- Worm wheel for a drill's power feed. It turns freely on the feed shaft until a clutch couples the two.
- Datum: the face of the clutch ring that the wheel is bolted to.
- Worm: steel, module 2, single start, right-handed, 28 mm pitch diameter. Its axis lies 10 mm from the datum and 74 mm from the wheel's axis. It turns at up to 420 rpm; the reduction is 60 to 1.
- Clutch ring: 105 mm outside. On a 76 mm circle it has three M6 threads and, between them, three 6 mm dowels that stand out 14 mm.
- Shaft: 29.95 mm, with a bought sintered bush 30 × 36 × 28 mm.
- Room: 128 mm diameter; a thrust washer 29 mm from the datum.
- Torque: 12 kN of quill thrust × 18.75 mm = 225 N m.
- The lowest teeth dip in oil.
- 300 a year.

The worm slides across these teeth at π × 28 mm × 420 / min = 0.6 m/s under load. Aluminium bronze runs against a hardened steel worm without seizing, so the whole wheel is made of it. On a soft worm it would score. The brief names no hardness, so the worm's thread must be hardened to at least 50 HRC before the two run together. The blank is turned and the 60 teeth are hobbed. The hob has the worm's module, lead and pitch diameter, measures 33 mm over its teeth, and is fed in until its axis lies 74 mm from the wheel's. A form cutter that mills one space at a time would not leave flanks that fit the worm along a line.

The rim is 20 mm wide and 126 mm across, hollowed to a 16.5 mm radius. The teeth wrap round the worm and touch it along a line; a straight rim would touch at a point.

The dowels carry the torque and the screws only clamp. Each dowel takes 225 N m / (3 × 38 mm) = 2 kN. Over 14 mm of its length that presses the bronze with 2,000 N / (6 × 14 mm²) = 24 MPa. The counterbores are 8 mm deep, so the 6 mm screw heads lie below the rim's side.

A 50 mm hub continues 8.8 mm past the rim, so the 28 mm bush is held over its full length. It ends 0.2 mm before the washer.

CAD program (build123d, mm):

```python
"""Feed wheel. z = 0 is the middle of the rim; the clutch ring's face, the datum, lies at z = -10."""

from collections import namedtuple
from math import acos, cos, degrees, pi, radians, sin, sqrt, tan
from build123d import *

CUT = Mode.SUBTRACT
RIGHT = (1, 0, 0)
BACK = (0, 1, 0)
UP = (0, 0, 1)
HERE = Location()
Screws = namedtuple("Screws", "kind d length grip places")  # each place: under the head, z toward the head


def at(x, y, z, way=UP):
    """A place whose z axis points that way; its x axis is the machine's x, or y if it points sideways."""
    return Location(Plane((x, y, z), x_dir=BACK if way[0] else RIGHT, z_dir=way))


def polar(r, angle, centre=(0, 0)):
    return centre[0] + r * cos(radians(angle)), centre[1] + r * sin(radians(angle))


def circle_of(place, d, angles):
    return [place * Pos(*polar(d / 2, a)) for a in angles]


def wheel_radius(teeth):
    """Of a worm wheel's rim, beside its throat."""
    return WORM_M * (teeth + 3) / 2


BACKLASH = 0.1
CLEARANCE = {3: 3.4, 4: 4.5, 5: 5.5, 6: 6.6, 8: 9, 10: 11, 12: 13.5, 16: 17.5}
CAP_HEAD = {3: (5.5, 2.5), 4: (7, 3), 5: (8.5, 4), 6: (10, 5), 8: (13, 6), 10: (16, 8), 12: (18, 10), 16: (24, 14)}  # ISO 4762: head, key
RACK_M, WORM_M, WORM_D, WHEEL_FACE = 2.5, 2, 28, 20  # modules of rack and worm, the worm's pitch diameter, the width of the wheel's rim
THROAT_D = WORM_D + 2.5 * WORM_M  # the worm wheels' hollow is a little wider than the worm, so that oil gets in
RACK_FLAT = 42
QUILL_TEETH, QUILL_SHIFT, FEED_WHEEL_TEETH, CROSS_Z, FEED_WORM_X = 15, 0.5, 60, 95, 114
CROSS_Y = RACK_FLAT + RACK_M * (QUILL_TEETH / 2 + QUILL_SHIFT - 1)
CROSS = at(0, CROSS_Y, CROSS_Z, RIGHT)
OUTER_BEARING = 136
SUPPORT_WASHER = (25.05, 32, 3)
WHEEL_BUSH = (30, 36, 28)
CLUTCH_SCREWS = Screws("ISO4762", 6, 20, 12, circle_of(CROSS * Pos(0, 0, FEED_WORM_X + 2), 76, (30, 150, 270)))
CLUTCH_DOWEL, CLUTCH_DOWELS = (6, 24), circle_of(Pos(0, 0, WHEEL_FACE / 2), 76, (90, 210, 330))  # on the feed wheel; they carry the torque


def listed(places):
    return [places] if isinstance(places, Location) else list(places)


def outline(points, r=0):
    """A polygon as a sketch; a third number rounds that corner, r all the others."""
    if sum(a[0] * b[1] - a[1] * b[0] for a, b in zip(points, [*points[1:], points[0]])) < 0:
        points = points[::-1]
    with BuildSketch() as sketch:
        Polygon(*[p[:2] for p in points], align=None)
        for p in points:
            if radius := p[2] if len(p) > 2 else r:
                fillet(sketch.vertices().sort_by_distance((*p[:2], 0))[0], radius)
    return sketch.sketch


def spun(points, places=HERE, mode=Mode.ADD):
    """Revolves a section of (radius, z) corners about the z axis of each place."""
    with BuildPart() as tool:
        revolve(Plane.XZ * outline(points), Axis.Z)
    add([p * tool.part for p in listed(places)], mode=mode)


def disc(d, z0, z1, places=HERE, mode=Mode.ADD):
    with Locations(*[p * Pos(0, 0, (z0 + z1) / 2) for p in listed(places)]):
        Cylinder(d / 2, abs(z1 - z0), mode=mode)


def bore(d, z0, z1, places=HERE):
    disc(d, z0, z1, places, CUT)


def seen_from(origin, places):
    return [origin.inverse() * p for p in listed(places)]


def holes_for(screws, origin=HERE, sunk=0):
    """Clearance holes, countersunk for such screws, or counterbored if sunk is given."""
    places, d = seen_from(origin, screws.places), screws.d
    bore(CLEARANCE[d], -screws.grip, 0, places)
    if screws.kind == "ISO10642":
        spun([(0, 0), (1.12 * d, 0), (0, -1.12 * d)], places, CUT)
    if sunk:
        bore(CAP_HEAD[d][0] + 1, 0, sunk, places)


def involute(m, teeth, shift, backlash, tip):
    """The root radius of teeth of 20 degrees, and three points of a flank: radius, and angle from the tooth's middle."""
    pressure, pitch = radians(20), m * teeth / 2
    base, root = pitch * cos(pressure), pitch - m * (1.25 - shift)
    at_base = (m * (pi / 2 + 2 * shift * tan(pressure)) - backlash) / (2 * pitch) + tan(pressure) - pressure
    start = max(base, root)
    flank = [(r, degrees(at_base - tan(acos(base / r)) + acos(base / r))) for r in (start, 0.55 * start + 0.45 * tip, tip)]
    if start - root < 0.2:
        flank[0] = (root, flank[0][1])
    return root, flank


def throat_rise(z):
    """How much higher a worm wheel's teeth stand at z than in the middle of its face."""
    return THROAT_D / 2 - sqrt(THROAT_D**2 / 4 - z**2)


def worm_wheel_blank(teeth):
    """A rim about z = 0, hollowed to wrap round the worm."""
    with BuildPart() as blank:
        Cylinder(wheel_radius(teeth), WHEEL_FACE)
        Torus(WORM_M * (teeth / 2 + 1) + THROAT_D / 2, THROAT_D / 2, mode=CUT)
    return blank.part


def worm_wheel_teeth(teeth, phase):
    """Throated, right-handed teeth: each space follows the worm's round and its lead, so the two touch along a line."""
    sections = []
    for z in (WHEEL_FACE * k / 6 for k in range(-3, 4)):
        _, flank = involute(WORM_M, teeth, throat_rise(z) / WORM_M, 2 * BACKLASH, wheel_radius(teeth) + 0.1)
        left, right = ([(*polar(r, degrees(2 * z / WORM_D / teeth) + side * (180 / teeth - a)), z) for r, a in flank] for side in (-1, 1))
        sections.append(Face(Wire([Edge.make_three_point_arc(*left), Edge.make_line(left[2], right[2]), Edge.make_three_point_arc(*right[::-1]), Edge.make_line(right[0], left[0])])))
    with BuildPart() as space:
        loft(sections)
    add(worm_wheel_blank(teeth), rotation=(0, 0, phase))
    add([Rot(0, 0, phase + (k + 0.5) * 360 / teeth) * space.part for k in range(teeth)], mode=CUT)


with BuildPart() as part:
    worm_wheel_teeth(FEED_WHEEL_TEETH, 180)
    disc(50, WHEEL_FACE / 2, OUTER_BEARING - SUPPORT_WASHER[2] - FEED_WORM_X - 0.2)
    bore(WHEEL_BUSH[1], -WHEEL_FACE, WHEEL_FACE)
    bore(CLUTCH_DOWEL[0], -WHEEL_FACE, 0, CLUTCH_DOWELS)
    holes_for(CLUTCH_SCREWS, CROSS * Pos(0, 0, FEED_WORM_X), sunk=8)

result = part.part
```
